- Roof of a quadcopter's body, and the bed on which the pilot straps a 1 kg battery pack.
- All positions from the craft's centre, x forward and y left, mm.
- It rests on eight posts with M3 threads: (±31.9, ±34.1), (113, ±29.5), (-112, ±18).
- Battery plug at (-111, 0): its shell, 8.2 long by 15.6 across, stands up past the plate. Its flange, 24.6 across, lies just beneath and must not lift when the pack is unplugged.
- An add-on board needs M2 holes on a 25.5 square centred at (83, 0).
- Six leads climb from the body to the tilting camera nose ahead, within 10 of the centre line. The plate's front end stays open there, back to x 106.
- Moulded walls below follow its edge: y ±36 on the flanks, ears to ±50.5 at x ±32, ends at x ±118.
- Outdoors, dry, strong sun. Lifted off for every repair inside.
- One per craft, 12,000 a year.

Eight posts support this plate closely, so 2 mm of phenolic laminate can carry a 1 kg pack, and drilling and routing cut the whole outline and every opening from flat sheet.

The plug decides the tail. A notch 20.6 mm wide, open to the rear and reaching x -103, lets the 15.6 mm shell through with room for the mating plug. The 24.6 mm flange still catches under the plate by 2 mm at each end, so the plate takes the pull of unplugging.

Ten chevron slots, 6 mm wide at 16 mm pitch, take weight out of the middle. They leave webs of about 5 mm between them and 15 mm rails along the straight flanks. The add-on board gets four 2.2 mm holes at the front, clear of the last chevron. Post holes are 3.2 mm without countersinks, so ordinary button-head screws hold the plate and come out quickly.

CAD program (CadQuery, mm):

```python
"""Top plate."""

import math
import cadquery as cq

MOTOR_X, MOTOR_Y = 162, 173
REACH = math.hypot(MOTOR_X, MOTOR_Y)
CORNERS = [(1, -1), (-1, -1), (-1, 1), (1, 1)]
TOP_T = 2
M3_HOLE = 3.2
M2_HOLE = 2.2
HALF_W, TAIL_X, NOSE_X, SHOULDER_X = 36, -118, 118, 47.5
FLANK = [(TAIL_X, 20.5, 5), (-88, HALF_W, 1), (-SHOULDER_X, HALF_W, 2), (-40.5, 46.5, 3), (-32, 50.5, 3), (0, 28, 8),
         (32, 50.5, 3), (40.5, 46.5, 3), (SHOULDER_X, HALF_W, 2)]
BAY = [(NOSE_X, HALF_W, 5), (NOSE_X, 25, 4), (106, 17, 6)]
PLUG_NOTCH = [(-103, 10.3, 6), (TAIL_X, 10.3, 2)]
CHEVRONS, CHEVRON_PITCH, CHEVRON_X, CHEVRON_HALF, CHEVRON_SWEEP, CHEVRON_W = 10, 16, -94, 17.5, 18, 6
SPARE_X, SPARE_PITCH, SPARE_SLOT = 83, 25.5, (6.5, 2.2)
TAB_SLOT_Y, TAB_SLOT = 43, (4, 2.2, 2.6)  # between the reliefs, width, relief
ROOT_BOLT_R = 46.7
ROOT_X, ROOT_Y = ROOT_BOLT_R * MOTOR_X / REACH, ROOT_BOLT_R * MOTOR_Y / REACH
FRONT_POST, REAR_POST = (113, 29.5), (-112, 18)
ROOT_POSTS = [(i * ROOT_X, j * ROOT_Y) for i, j in CORNERS]
FRONT_POSTS, REAR_POSTS = ([(x, -y), (x, y)] for x, y in (FRONT_POST, REAR_POST))


def rounded(corners, thickness):
    """A plate below XY with an outline through (x, y, radius) corners."""
    body = cq.Workplane("XY").polyline([c[:2] for c in corners]).close().extrude(-thickness)
    for x, y, radius in corners:
        if radius:
            body = body.edges(cq.selectors.NearestToPointSelector((x, y, -thickness / 2))).fillet(radius)
    return body


def both_sides(half):
    return half + [(x, -y, r) for x, y, r in reversed(half)]


plate = rounded(both_sides(PLUG_NOTCH + FLANK + BAY), TOP_T)

chevron_length = math.hypot(CHEVRON_SWEEP, CHEVRON_HALF) + CHEVRON_W
chevron_angle = math.degrees(math.atan2(CHEVRON_HALF, CHEVRON_SWEEP))
for side in (1, -1):
    plate = (
        plate.pushPoints([(CHEVRON_X + k * CHEVRON_PITCH + CHEVRON_SWEEP / 2, side * CHEVRON_HALF / 2)
                          for k in range(CHEVRONS)])
        .slot2D(chevron_length, CHEVRON_W, -side * chevron_angle)
        .cutBlind(-TOP_T)
    )

plate = plate.pushPoints(ROOT_POSTS + FRONT_POSTS + REAR_POSTS).circle(M3_HOLE / 2).cutBlind(-TOP_T)

# 25.5 mm board pattern, M2
spare_y = SPARE_PITCH / 2
plate = (
    plate.pushPoints([(SPARE_X + i * spare_y, j * spare_y) for i, j in CORNERS])
    .circle(M2_HOLE / 2)
    .cutBlind(-TOP_T)
    .pushPoints([(SPARE_X, -spare_y), (SPARE_X, spare_y)])
    .slot2D(*SPARE_SLOT)
    .cutBlind(-TOP_T)
)

tab_slots = [(i * ROOT_X, j * TAB_SLOT_Y) for i, j in CORNERS]
plate = (
    plate.pushPoints(tab_slots)
    .rect(*TAB_SLOT[:2])
    .cutBlind(-TOP_T)
    .pushPoints([(x + end * TAB_SLOT[0] / 2, y) for x, y in tab_slots for end in (-1, 1)])
    .circle(TAB_SLOT[2] / 2)
    .cutBlind(-TOP_T)
)

result = plate
```
